Design the top closure of a hand-cranked lift column. It carries the upper bearing of the lift screw and is the carriage's upper stop.

The column's end is 102 x 50 mm with R5 corners, and has M5 threads on an 88 x 36 mm rectangle centred on the screw. The bearing is a plain bush with a Ø12 press fit, 7 mm long including a Ø18 x 1 mm flange that must sit on the underside. The carriage has a Ø19 bore round the screw, which passes over this flange. The Ø10 shaft goes on up to a Ø48 knob. The knob's Ø30 hub ends 10.5 mm above the column's end, and the underside of its rim is at 12.5 mm. The user's fingers sweep all round the knob.

If someone keeps winding at the top with 1 N·m, the carriage can push up with as much as 700 N. Indoor use, 400 a year.

The cap has to stand 700 N from below and hold the bush square. I mill it from 6061-T6 flat bar, 10 mm thick, and anodise it. That leaves 0.5 mm under the knob's hub and 2.5 mm under its rim.

Taken as a beam between screws 88 mm apart, the moment is 700 x 88 / 4 = 15,400 N·mm. Across the bore, 38 mm of width remains, with a section modulus of 38 x 10² / 6 = 633 mm³. The stress is 24 MPa, far below the alloy's yield.

The Ø12 bore is reamed right through. The bush enters from below and its flange bears on the flat underside, which is also the stop face. The outline repeats the column's 102 x 50 mm with R5 corners, so no edge stands out. The four M5 screws are countersunk and lie just under the top face, where fingers pass.

The cap's upper outer edge has a 0.5 mm chamfer all round. On the long sides this edge lies only 1 mm outside the knob's rim, where a sharp one could cut those fingers. The chamfer leaves 0.7 mm of flat beside the countersinks.

CAD program (CadQuery, mm):

```python
"""Cap."""

import cadquery as cq

CLEAR = {3: 3.4, 4: 4.5, 5: 5.5, 6: 6.6}
SINK = {3: 6.8, 4: 9.3, 5: 11.6, 6: 13.5}  # ISO 10642 heads lie just under the face


def grid(dx, dy, x=0, y=0):
    """Four points, dx by dy apart about x, y."""
    return [(x + i * dx / 2, y + j * dy / 2) for i, j in ((-1, -1), (1, -1), (1, 1), (-1, 1))]


COLUMN_W = 102
COLUMN_D = 50
COLUMN_R = 5
COLUMN_PORTS = grid(88, 36)
CAP_T = 10
CAP_CHAMFER = 0.5  # fingers on the knob sweep past the upper edge
BEARING_OD = 12

cap = (
    cq.Workplane("XY")
    .box(COLUMN_W, COLUMN_D, CAP_T, centered=(True, True, False))
    .edges("|Z")
    .fillet(COLUMN_R)
    .faces(">Z")
    .edges()
    .chamfer(CAP_CHAMFER)
    .faces(">Z")
    .workplane(origin=(0, 0, CAP_T))
    .hole(BEARING_OD)
    .faces(">Z")
    .workplane(origin=(0, 0, CAP_T))
    .pushPoints(COLUMN_PORTS)
    .cskHole(CLEAR[5], SINK[5], 90)
)

result = cap
```
